Each of a combat robot's four wheels runs on a fixed axle, held by the chassis rail inside and a link plate outside. Distances are in mm outward from the rail's outer face.
- Rail: a seat 12.04 in diameter and 3.2 deep, with an M6 screw from inside that reaches to 10.5.
- Bearings of 12 bore: one from 2 to 7, its inner ring 14.9 outside; one from 30 to 40. A sleeve round the axle, from 7 to 30, passes the clamp from one inner ring to the other.
- Link: a reamed 12 hole from 44.5 to 50.85. A skirt plate lies on its outer face.
- An M6 skirt screw comes in from outside, reaches to 32, and must clamp the bearings' inner rings, through a spacer and the link, against the axle.
- Landing load: 2.5 kN at 35 and 0.5 kN at 4.5.
- Four are needed a year.

The bearings set the diameter; strength has to be checked where the outer thread hollows the axle. The link carries 1.9 kN, 12 mm from the main bearing's middle, which gives 24 N m. On a 12 mm section with a 6 mm hole that is 150 N/mm², well within 42CrMo4.

The axle is turned to 11.98 mm so that the bearings slide on. A collar next to the rail takes the clamp. It is 18 mm in diameter where it bears on the rail, then steps down to 14.3 mm for the last 0.8 mm, so that it touches only the bearing's inner ring.

The outer end stops at 49.85 mm, 1 mm short of the skirt plate. The screw therefore pulls skirt, link, spacer and bearings tight, not the skirt against the axle. A 5 mm hole runs right through, with M6 threads 21 mm deep from both ends.

The model, in CadQuery:

```python
"""Axle. z = 0 is the rail's outer face."""

import cadquery as cq

SIDE_PLATE = 6.35
LEAD_IN = 0.4
NO_10 = 4.83  # 10-32 UNF
PITCH = {3: 0.5, 4: 0.7, NO_10: 0.794, 5: 0.8, 6: 1.0, 8: 1.25}
STANDOFF_L = 44.5
AXLE_SEAT = 3
BEARING_BORE = 12
AXLE_D = BEARING_BORE - 0.02
AXLE_COLLAR = 2
SPACER_D = 14.3
SHOULDER_D, BOSS_L = 18, 0.8  # shoulders bear on aluminium, their bosses on inner rings only
AXLE_END = STANDOFF_L + SIDE_PLATE - 1  # short of the skirt, so that the screw clamps the bearings
AXLE_THREAD = 21

shoulder = cq.Workplane("XY").circle(SHOULDER_D / 2).extrude(AXLE_COLLAR - BOSS_L)
boss = cq.Workplane("XY").circle(SPACER_D / 2).extrude(AXLE_COLLAR)

result = (
    cq.Workplane("XY", origin=(0, 0, -AXLE_SEAT))
    .circle(AXLE_D / 2)
    .extrude(AXLE_SEAT + AXLE_END)
    .edges("%CIRCLE")
    .chamfer(LEAD_IN)
    .union(shoulder)
    .union(boss)
    .faces(">Z")
    .workplane()
    .hole(6 - PITCH[6])
    .faces(">Z")
    .workplane()
    .hole(6, AXLE_THREAD)
    .faces("<Z")
    .workplane()
    .hole(6, AXLE_THREAD)
)
```
